Cameras and computer hang under a quadcopter on this deck, about 70 g in all, isolated by four rubber dampers. In mm from the aircraft's centre, x left and y aft, the dampers button into 8 mm holes in 2.5 mm sheet at (±42, −60) and (±22, 21.5). M2.5 screws hold the computer's carrier at (±23, −54.5) and (±23, 9.5), and the front camera's bar at (±29.8, −64). A second camera looks down through the deck at (0, −62) in a 15 mm boss, with an 11 mm wide tail running aft to y = −42. A 25 mm fan sits just above (0, −25) and needs air from below. The legs stand 35 mm out beside the middle, and a 24 mm wide receiver begins at y = 28.5 on the same level. Build 200 a year.

The dampers ask for 2.5 mm sheet, and everything else is outline and holes, so the deck is laser-cut acetal.

It is widest at the front, 103 mm, to reach the outer dampers and the camera bar. It then narrows to about 50 mm, which leaves some 6 mm to the legs at the closest point, so the deck can swing. The rear edge is hollowed between the two damper lobes and clears the receiver by about 2.5 mm.

A notch opens the front edge. It is 18 mm wide round the camera's boss, then 12 mm for its tail, so the camera can be fitted to its bar first and lowered in as one unit. The fan draws through a 17 mm hole directly below it. More round holes from 8 to 15 mm take out weight. The dampers' middle is at y = −19, close to the middle of the computer's carrier, but the cameras draw the load forward, so the front pair carries more than half.

CAD program (CadQuery, mm):

```python
"""Deck."""

import cadquery as cq

SHEET = 2.5
SIDES = (1, -1)  # left, right
M25_HOLE = 2.7
DAMPERS = [(42, -60), (22, 21.5)]
DAMPER_NECK = 8
DECK_CORNERS = [(6, -41, 1), (6, -55, 3), (9, -58, 3), (9, -69.5, 1), (51.5, -69.5, 9), (51.5, -54, 9), (33, -42, 25), (25, -15, 50), (26, 4, 40),
                (32, 23, 9), (24, 33, 7), (8, 23, 14)]
DECK_HOLES = [(0, -25, 17), (0, 3, 15), (21, -43, 9), (16.5, -28, 8.5), (15, -10, 8.5), (13, 13.5, 8)]
CARRIER_BOLTS = [(23, -54.5), (23, 9.5)]
BAR_Y = -67
LUG_X = 29.8
LUG_Y = 3


def both(points):
    """Each point and, off the centre line, its twin on the right."""
    return [(s * x, *rest) for x, *rest in points for s in (SIDES if x else (1,))]


def whole(half):
    return half + [(-x, y, r) for x, y, r in reversed(half)]


def plate(corners):
    body = cq.Workplane("XY").polyline([c[:2] for c in corners]).close().extrude(SHEET)
    for x, y, radius in corners:
        body = body.edges(cq.selectors.NearestToPointSelector((x, y, SHEET / 2))).fillet(radius)
    return body


def discs(points, d):
    return cq.Workplane("XY").pushPoints(points).circle(d / 2).extrude(SHEET)


deck = plate(whole(DECK_CORNERS))
for x, y, d in DECK_HOLES:
    deck = deck.cut(discs(both([(x, y)]), d))
deck = deck.cut(discs(both(DAMPERS), DAMPER_NECK))
deck = deck.cut(discs(both(CARRIER_BOLTS + [(LUG_X, BAR_Y + LUG_Y)]), M25_HOLE))

result = deck
```
